- Outer ring of a small brushless motor's rotor: it holds the magnets, closes their magnetic circuit and passes torque to the bell above.
- Heights from the motor's mounting face.
- Twelve arc magnets, 0.26 g each: outer radius 9.57 mm, 25° wide, from 5.25 to 11.75 mm high, glued in at even spacing.
- The bell is 21 mm across and rests on the ring at 13.2 mm. Its spigot, 20.06 h7, reaches down to 11.75 mm, where the magnets stop against it.
- Torque up to 0.053 N·m; up to 68,000 rpm without a propeller.
- Motor leads pass below, up to 3 mm high.
- 12,000 a year, for open air in dry weather.

The ring must carry flux, so it is steel, and a free-cutting grade suits turning from tube in one chucking.

Outside it follows the bell's 21 mm. The wall behind the magnets is 0.9 mm. At 68,000 rpm the magnets and the ring's own mass load it with under 80 MPa.

Twelve ribs, 0.76 mm wide and 0.35 mm high, stand in the bore. They fill the 5° gaps between the magnets, so spacing needs no jig. A broach cuts the seats between them.

The top is bored to 20 H7 for the spigot, 0.018 to 0.060 mm tight. Peak torque is only 5.3 N at this radius, which the press fit carries, with retaining compound. The fit adds its own stress in the 0.5 mm wall round the spigot. The seat runs 0.2 mm deeper than the spigot, so the bell rests on the rim.

The lower end is at 4.7 mm, just below the magnets and 1.7 mm above the leads.

The model, in FreeCAD:

```python
"""Flux ring."""

import FreeCAD as App
import Part
from FreeCAD import Vector

BREAK = 0.3
FIT = 0.2
STATOR_H = 6
STATOR_Z = 5.5
BELL_D = 21
BELL_FOOT = 4.7
BELL_SEAM = 13.2
SPIGOT_D = 20
RING_WALL = 0.9
POLES = 12
MAGNET_ARC = 25
MAGNET_H = 6.5
RIB_W, RIB_H = 0.76, 0.35  # ribs in the flux ring space the magnets
SPIGOT_Z = STATOR_Z + (STATOR_H + MAGNET_H) / 2  # the magnets are pushed in against the bell's spigot


def magnet_seats():
    """The flux ring's bore, with a seat for each magnet between two ribs."""
    seat_r = BELL_D / 2 - RING_WALL
    rib = Part.makeBox(4 * RIB_H, RIB_W, BELL_SEAM, Vector(seat_r - 2 * RIB_H, -RIB_W / 2, 0))
    ribs = [rib.rotated(Vector(0, 0, 0), Vector(0, 0, 1), i * 360 / POLES) for i in range(POLES)]
    bore = Part.makeCylinder(seat_r, BELL_SEAM).cut(ribs)
    return bore.rotated(Vector(0, 0, 0), Vector(0, 0, 1), (MAGNET_ARC + 360 / POLES) / 2)


outer, inner = BELL_D / 2, BELL_D / 2 - RING_WALL - RIB_H
points = [(inner, BELL_FOOT), (outer - BREAK, BELL_FOOT), (outer, BELL_FOOT + BREAK), (outer, BELL_SEAM), (SPIGOT_D / 2 + BREAK / 2, BELL_SEAM),
          (SPIGOT_D / 2, BELL_SEAM - BREAK / 2), (SPIGOT_D / 2, SPIGOT_Z - FIT), (inner, SPIGOT_Z - FIT)]
profile = Part.Face(Part.makePolygon([Vector(x, 0, z) for x, z in points + points[:1]]))
flux = profile.revolve(Vector(0, 0, 0), Vector(0, 0, 1), 360)
flux = flux.cut(magnet_seats())

result = flux
Part.show(result)
```
